One shaft links a gimbal's tilt motor to the cage that holds the camera. Positions run outward along the axis from the cage's middle.

- 78 to 96: the cage's clamp, with a 10 mm bore and an M3 set screw at 87
- 101 to 106: a 6800 bearing, 10 mm bore, inner ring 12.9 across
- 109 to 117: the motor's rotor, 20 mm bore, bonded on
- 120.2 to 122.7: the encoder's ring, 18 mm bore, bonded on
- 124.5: the inside of the motor's lid

The motor gives up to 0.7 N m, and a landing adds about 43 N across the shaft at the clamp. The cage must not slip against the encoder. The shaft goes in from the motor's side once the bearing is seated. We need 1,000 a year.

Every seat has to run true to the bearing, which makes this a turned part. The load is small: 43 N acting 7.5 mm from the bearing bends a 10 mm shaft to about 3 MPa. So 6061-T6 is enough, and steel would only add weight.

The end toward the cage is the thinnest, so the 10 mm journal can pass through the seated bearing. A 12.4 mm shoulder then stops on the inner ring without touching the shield. Next comes a 22 mm collar that sets the rotor at 109. The rotor's seat is 19.94 mm across and the encoder's 17.94, which leaves 0.06 for adhesive. The end stops 1.8 mm short of the lid.

For the set screw I mill a flat, 10 mm long and 0.6 deep, centred at 87. The screw bears on it squarely, so the cage can't creep round, and any burr stays below the journal's surface.

CAD program (build123d, mm):

```python
"""Tilt shaft."""

from build123d import *

GLUE = 0.06
ROTOR_BORE = 20
ENCODER_BORE = 18
TILT_IN = 100
TILT_STACK_X = 109
TILT_ENCODER_X = 120.2
CAGE_X = 87
CLAMP_W = 18
CUT = Mode.SUBTRACT


def outline(points):
    """A closed sketch through (u, v) or (u, v, corner radius)."""
    with BuildSketch() as sketch:
        with BuildLine():
            Polyline(*[p[:2] for p in points], close=True)
        make_face()
        for u, v, r in (p for p in points if len(p) > 2 and p[2] > 0):
            fillet(sketch.vertices().sort_by_distance((u, v, 0))[0], r)
    return sketch.sketch


def rect(u0, u1, v0, v1, r=0):
    return outline([(u0, v0, r), (u1, v0, r), (u1, v1, r), (u0, v1, r)])


def centred(w, h, r=0, at=(0, 0)):
    return rect(at[0] - w / 2, at[0] + w / 2, at[1] - h / 2, at[1] + h / 2, r)


def across(axis, at):
    """The sketch plane square to an axis: (y, z) on X, (x, z) on Y, (x, y) on Z, or a plane's own."""
    return Plane.XZ.offset(-at) if axis == "Y" else {"X": Plane.YZ, "Z": Plane.XY}[axis].offset(at) if isinstance(axis, str) else axis.offset(at)


def pad(axis, sketch, start, end, mode=Mode.ADD, taper=0):
    """Extrudes a sketch along an axis from start to end."""
    way = (across(axis, end).origin - across(axis, start).origin).normalized()
    return extrude(across(axis, start) * sketch, abs(end - start), dir=way, taper=taper, mode=mode)


def spin(profile, mode=Mode.ADD, on=Plane.XY):
    """Revolves an outline of (radius, height) about a plane's z axis."""
    return revolve(on.location * (Plane.XZ * outline(profile)), Axis(on.origin, on.z_dir), mode=mode)


TRUNNION_END = CAGE_X - CLAMP_W / 2
TILT_SHAFT = [(0, TRUNNION_END), (4.6, TRUNNION_END), (5, TRUNNION_END + 0.4), (5, TILT_IN + 6), (6.2, TILT_IN + 6), (6.2, TILT_STACK_X - 1.5), (ROTOR_BORE / 2 + 1, TILT_STACK_X - 1.5), (ROTOR_BORE / 2 + 1, TILT_STACK_X),
              ((ROTOR_BORE - GLUE) / 2, TILT_STACK_X), ((ROTOR_BORE - GLUE) / 2, TILT_ENCODER_X), ((ENCODER_BORE - GLUE) / 2, TILT_ENCODER_X), ((ENCODER_BORE - GLUE) / 2, TILT_ENCODER_X + 2.5), (0, TILT_ENCODER_X + 2.5)]
TRUNNION_FLAT = 4.4
profile = TILT_SHAFT

with BuildPart() as shaft:
    spin(profile)
    pad("Y", centred(12, 10, at=(0, CAGE_X)), TRUNNION_FLAT, 6, CUT)

result = shaft.part
```
